This part joins a flush actuator's housing to the valve's handle port and guides the plunger. Datum: the end face of the housing's neck, plus into the housing.

- Neck: M24 x 1 internal thread, 10.7 mm long. The part is screwed in from the port side.
- Collar nut: must turn freely and pull on this part. Its lip is 3 mm thick with a 28.3 mm bore; its thread leaves 35.1 mm clear.
- Port: rim at -7.3, bore 25.5 mm, 10 mm of free depth. Gasket: 34.5 x 24.5 x 1.5 mm.
- Plunger: 5.95 mm, sealed by a 6 x 1.5 O-ring. Its head rests at +22.7 and must stop after 9.8 mm.
- Return spring: 10.4 mm inside, 11.8 mm outside, seated at +9.7.

A shove on the unit puts 18 N m through the neck. Flush water wets the port side. 40,000 a year.

Nearly everything here is round about one axis, so it is turned from free-cutting brass bar, which also runs well against the plunger.

A 34.5 mm collar passes through the nut's thread and gives its lip 3.1 mm to pull on. The 28 mm journal behind it is 3.3 mm long, so the 3 mm lip stays free. A 25 mm spigot centres the part in the port and carries the gasket.

The 6 mm guide is 27 mm long. A nose extends it into the port, and a sleeve extends it the other way. The sleeve centres the spring and ends at +12.9, where it stops the plunger's head. The O-ring's groove is 8.6 mm across, for a 12% squeeze.

The thread's undercut is the weak section: 18 N m on 22.5 mm with a 6 mm bore gives about 16 MPa, which is low for brass. Two 3 mm holes in the spigot's face take a pin spanner.

CAD program (FreeCAD, mm):

```python
"""Retention flange. The end face of the housing's neck, the brief's datum, lies at z = NECK_Z = 43.3; +z runs into the housing."""

import FreeCAD as App
import Part
from FreeCAD import Vector

NECK_Z = 43.3
NUT_Z = 28
NUT_L = 15
LIP_T = 3
COLLAR_D, COLLAR_T, JOURNAL_D, NOSE_D, NOSE_Z = 34.5, 2.5, 28, 12, 29
SPIGOT_D = 25
SPIGOT_Z = 34
SHANK_D = 24
SHANK_Z = 53
UNDERCUT_D = 22.5
UNDERCUT_W = 2
GUIDE_D, GUIDE_MOUTH, SLEEVE_D, SPANNER_X, SPANNER_D, SPANNER_DEPTH = 6, 6.8, 9.6, 9.2, 3, 3.5
GLAND_D, GLAND_W, GLAND_Z = 8.6, 2, 48  # squeezes a greased 6 x 1.5 O-ring by 12%
LIP_Z = NUT_Z + NUT_L - LIP_T
HEAD_Z = 66
PLUNGER_TRAVEL = 9.8
SLEEVE_Z = HEAD_Z - PLUNGER_TRAVEL


def turned(points):
    """A body of revolution about z from its (radius, z) corners."""
    outline = Part.makePolygon([Vector(r, 0, z) for r, z in points + points[:1]])
    return Part.Face(outline).revolve(Vector(0, 0, 0), Vector(0, 0, 1), 360)


face, guide = LIP_Z - COLLAR_T, GUIDE_D / 2
flange = turned([(guide, NOSE_Z), (NOSE_D / 2, NOSE_Z), (NOSE_D / 2, SPIGOT_Z), (SPIGOT_D / 2, SPIGOT_Z), (SPIGOT_D / 2, face),
                 (COLLAR_D / 2, face), (COLLAR_D / 2, LIP_Z), (JOURNAL_D / 2, LIP_Z), (JOURNAL_D / 2, NECK_Z),
                 (UNDERCUT_D / 2, NECK_Z), (UNDERCUT_D / 2, NECK_Z + UNDERCUT_W), (SHANK_D / 2, NECK_Z + UNDERCUT_W),
                 (SHANK_D / 2, SHANK_Z - 0.8), (SHANK_D / 2 - 0.8, SHANK_Z), (SLEEVE_D / 2, SHANK_Z), (SLEEVE_D / 2, SLEEVE_Z),
                 (GUIDE_MOUTH / 2, SLEEVE_Z), (guide, SLEEVE_Z - GUIDE_MOUTH / 2 + guide)])

gland = Part.makeCylinder(GLAND_D / 2, GLAND_W, Vector(0, 0, GLAND_Z - GLAND_W / 2))
flange = flange.cut(gland)

# for a pin spanner
spanner_hole = turned([(0, 0), (SPANNER_D / 2, 0), (SPANNER_D / 2, SPANNER_DEPTH), (0, SPANNER_DEPTH + 0.3 * SPANNER_D)])
for x in (-SPANNER_X, SPANNER_X):
    flange = flange.cut(spanner_hole.translated(Vector(x, 0, SPIGOT_Z)))

result = flange
Part.show(result)
```
